- Hangs a radio aerial under the arm of a drone.
- Arm: aluminium tube, 57.15 mm outside, level. The band can be slid on from an end before the tube's end fittings are glued.
- Aerial: 10 g, with a round stem of 7 mm, 12 mm long, pointing up. It hangs upright, on the tube's centre plane.
- The aerial's base must be at least 30 mm below the tube's surface, away from the metal.
- Its 2 mm lead runs straight up from the stem into an 8 mm hole in the tube's underside.
- Loads: propeller wash, vibration, and knocks when the arm is handled.
- Sun, rain, fertiliser and hosing.
- Quantity: 40,000 a year.

Since the tube's end is free at that stage, the band can be a closed ring, with no screw to work loose. I mould it in PA6-GF30, 16 mm wide with a wall of about 4 mm, and glue it on. The bore leaves 0.1 mm all round for the adhesive at its middle, and 0.2 mm at its edges.

A 12 mm stalk puts the aerial's base 66 mm below the tube's axis, which is 37 mm below its surface. The stem is glued into a seat 12.5 mm deep. A way of about 4 mm runs on from there to the tube, so the lead is covered all along.

A tapered web on both sides of the stalk stiffens it against knocks along its plane. The ring is drafted from its middle to both edges, 2° outside and 0.7° in the bore, and one slide forms the seat and the lead's way.

CAD program (CadQuery, mm):

```python
"""Antenna band. The tube's axis is z, with the band's middle at z = 0; down is -y."""

import cadquery as cq

ARM_D = 57.15
BOND = 0.1
WHIP_STEM = 12
BAND_W = 16
BAND_DROP = 66

r = ARM_D / 2 + BOND
seat = BAND_DROP - WHIP_STEM - 0.5

web = (
    cq.Workplane("XY")
    .polyline([(5, 3 - BAND_DROP), (16, -27), (-16, -27), (-5, 3 - BAND_DROP)])
    .close()
    .extrude(2, both=True, taper=2)
)
stem = cq.Workplane("XZ", origin=(0, -(r + 1), 0)).circle(12 / 2).extrude(BAND_DROP - (r + 1))
bore = (
    cq.Workplane("XZ")
    .polyline([(0, -BAND_W / 2), (r + 0.1, -BAND_W / 2), (r, 0), (r + 0.1, BAND_W / 2), (0, BAND_W / 2)])
    .close()
    .revolve(360, (0, 0, 0), (0, 1, 0))
)
# the antenna's seat, and the way for its lead
socket = (
    cq.Workplane("XY")
    .polyline([(0, -BAND_DROP), (3.65, -BAND_DROP), (3.54, -seat), (2.1, -seat), (1.8, 1 - r), (0, 1 - r)])
    .close()
    .revolve(360, (0, 0, 0), (0, 1, 0))
)

band = (
    cq.Workplane("XY")
    .circle((ARM_D + 8) / 2)
    .extrude(BAND_W / 2, both=True, taper=2)
    .union(web)
    .union(stem)
    .cut(bore)
    .cut(socket)
)

result = band
```
